When a crimping tool jams half closed, the user turns this knob to lift a ratchet pawl out of its teeth. It is also the pawl's axle.

Datum: the knob's axis, with z = 0 midway between the two walls of a sheet housing, front positive. The walls' outer faces are at z = ±2.7 mm and each is 1 mm thick. The front hole is 4.0 mm, the rear one 3.0 mm. The pawl is 2 mm thick, centred on z = 0, and has a hexagonal hole 3.3 mm across flats. The arm's wall lies behind z = 6 mm nearby. A grip passes 5.3 mm from the axis, and its front surface is at z = 10.3 mm.

It turns 54° either way, by finger, or with a pocket tool if tight. The pawl loads it with up to 1,400 N. It goes in from the front, after the pawl, and must come out for repair. 50,000 a year.

Entry from the front settles the order of diameters: each step must pass through the one before. The spindle runs at 3.86 mm in the front wall, has a hexagon of 3.2 mm across flats for the pawl, and ends at 2.86 mm in the rear wall. The hexagon's corners, 3.7 mm across, pass the front hole. Both journals have 0.14 mm of play.

Half of 1,400 N on the rear journal is 700 / 6.4 = 109 MPa in shear. Bolt steel 23MnB4, hardened to 40 HRC, carries that, and it can be cold-headed in one piece with the hexagon and socket.

The cap is 8.2 mm across, 1.2 mm short of the grip. It starts at z = 6.2 mm, on a 5.4 mm neck, to pass in front of the arm's wall, and ends at 8.8 mm, below the grip's surface, where it won't be knocked. A 2.5 mm hexagon socket takes a common key. Behind the rear wall, a rolled groove takes an E-clip, so the knob comes out again.

CAD program (FreeCAD, mm):

```python
"""Release knob."""

import math

import FreeCAD as App
import Part
from FreeCAD import Vector

PLAY = 0.1  # endwise, from each wall's outer face to the neck or the clip's groove
CASE_T = 1
CASE_GAP = 3.4
CASE_HALF = CASE_GAP / 2 + CASE_T
KEY = 3.2
JOURNAL_FRONT = 4
JOURNAL_REAR = 3
JOURNAL_PLAY = 0.14


def outline(corners):
    """A face through corners (x, z, radius)."""
    points = [Vector(x, 0, z) for x, z, radius in corners]
    arcs = []
    for i, corner in enumerate(points):
        radius = corners[i][2]
        if radius:
            back = (points[i - 1] - corner).normalize()
            ahead = (points[(i + 1) % len(points)] - corner).normalize()
            half = back.getAngle(ahead) / 2
            start = corner + back * (radius / math.tan(half))
            middle = corner + (back + ahead).normalize() * (radius / math.sin(half) - radius)
            end = corner + ahead * (radius / math.tan(half))
            arcs.append((start, middle, end))
        else:
            arcs.append((corner, corner, corner))
    edges = []
    for i, (start, middle, end) in enumerate(arcs):
        edges.append(Part.LineSegment(arcs[i - 1][2], start).toShape())
        if corners[i][2]:
            edges.append(Part.Arc(start, middle, end).toShape())
    return Part.Face(Part.Wire(edges))


def hexagon(across_flats, z):
    radius = across_flats / 2 / math.cos(math.pi / 6)
    points = [Vector(radius * math.cos(i * math.pi / 3), radius * math.sin(i * math.pi / 3), z) for i in range(6)]
    return Part.Face(Part.makePolygon(points + points[:1]))


KNOB_TOP, KNOB_END, SOCKET, SOCKET_DEPTH, KEY_HALF = 8.8, -4.6, 2.5, 1.8, 1.4
KNOB_GROOVE = (2.3, -CASE_HALF - PLAY, -CASE_HALF - PLAY - 0.65)
KNOB_FRONT, KNOB_REAR = (JOURNAL_FRONT - JOURNAL_PLAY) / 2, (JOURNAL_REAR - JOURNAL_PLAY) / 2
KNOB_PROFILE = [(0, KNOB_TOP, 0), (3.2, KNOB_TOP, 2.5), (4.1, 7, 0.5), (4.1, 6.2, 0.3), (2.7, 6.2, 0.3), (2.7, CASE_HALF + PLAY, 0),
                (KNOB_FRONT, CASE_HALF + PLAY, 0), (KNOB_FRONT, -KEY_HALF, 0), (KNOB_REAR, -KEY_HALF, 0), (KNOB_REAR, KNOB_END, 0.3), (0, KNOB_END, 0)]

knob = outline(KNOB_PROFILE).revolve(Vector(0, 0, 0), Vector(0, 0, 1), 360)

groove_width = KNOB_GROOVE[1] - KNOB_GROOVE[2]
groove_base = Vector(0, 0, KNOB_GROOVE[2])
groove = Part.makeCylinder(KNOB_GROOVE[0] / 2 + 1, groove_width, groove_base).cut(
    Part.makeCylinder(KNOB_GROOVE[0] / 2, groove_width, groove_base)
)

# the hexagon that keys the pawl
key = Part.makeCylinder(3, 2 * KEY_HALF, Vector(0, 0, -KEY_HALF)).cut(
    hexagon(KEY, -KEY_HALF).extrude(Vector(0, 0, 2 * KEY_HALF))
)

socket = hexagon(SOCKET, KNOB_TOP - SOCKET_DEPTH).extrude(Vector(0, 0, SOCKET_DEPTH))

result = knob.cut(groove).cut(key).cut(socket)
Part.show(result)
```
